A sprung pin in each front corner of a console's sliding lid holds it shut in the rack. The user simply pulls, and the pin gives way. Distances run outward from the lid's side face.

- Fixed wall: inner face at 11 mm, 2 mm steel, with an upright slot 2.4 mm wide and 5 mm high.
- Corner cap on the lid: bore at least 6.4 mm, end wall from 8.8 to 10.3 mm with a 4.25 mm hole. The pin must not fall out through it.
- Lid side: 1 mm sheet with a 3.7 mm hole. The screen's bezel, also 1 mm sheet, lies 0.25 mm behind it and has a 4.5 mm hole there; free behind that.
- Spring: 4.2 mm inside, 5.6 mm outside, seated on the lid's side; it gives 12.6 N at 6.7 mm long.
- Hold at least 6 N of pull per pin, and let go below 25 N.
- On the way in, the pin must be able to retreat flush with the cap.
- 10,000 openings, greased. 4,000 pins a year.

The pin must cam itself out of the slot, so its nose is a half ball of 2 mm radius. In a 2.4 mm slot it sinks 0.4 mm and meets the edges at 37 degrees. The 12.6 N spring then holds 12.6 × tan 37° = 9.5 N before friction, above the 6 N needed; friction adds to it, and the release force is to be tested.

Behind the 4 mm nose, a flange 6 mm across and 1.5 mm thick takes the spring and can't pass the cap's hole. In the slot, it sits 0.6 mm short of the cap's end wall, so the spring seats the nose and not the flange. A 1.1 mm retreat brings the nose flush.

The 3.5 mm tail is 10 mm long: through the spring, through the lid's side and 2.3 mm beyond. The pin is thus guided at both ends and doesn't tilt under a side pull.

All of it is round, so it is turned from free-cutting steel, tumbled and nickel plated.

The model, in CadQuery:

```python
"""Stow pin. z runs outward along its axis from the flange's outer face, which is 8.2 mm from the lid's side face when the nose is in the slot."""

import cadquery as cq

PIN_D = 4
PIN_FLANGE = (6, 1.5)
PIN_NOSE = 3.2
PIN_TAIL = (3.5, 10)

# Round nose, flange, and a tail that runs through its spring and is guided in the lid's side; greased
r, (flange_d, flange_t), (tail_d, tail_l) = PIN_D / 2, PIN_FLANGE, PIN_TAIL
pin = (
    cq.Workplane("XZ")
    .moveTo(0, -flange_t - tail_l)
    .lineTo(tail_d / 2, -flange_t - tail_l)
    .lineTo(tail_d / 2, -flange_t)
    .lineTo(flange_d / 2, -flange_t)
    .lineTo(flange_d / 2, 0)
    .lineTo(r, 0)
    .lineTo(r, PIN_NOSE - r)
    .tangentArcPoint((0, PIN_NOSE), relative=False)
    .close()
    .revolve(360, (0, 0, 0), (0, 1, 0))
)

result = pin
```
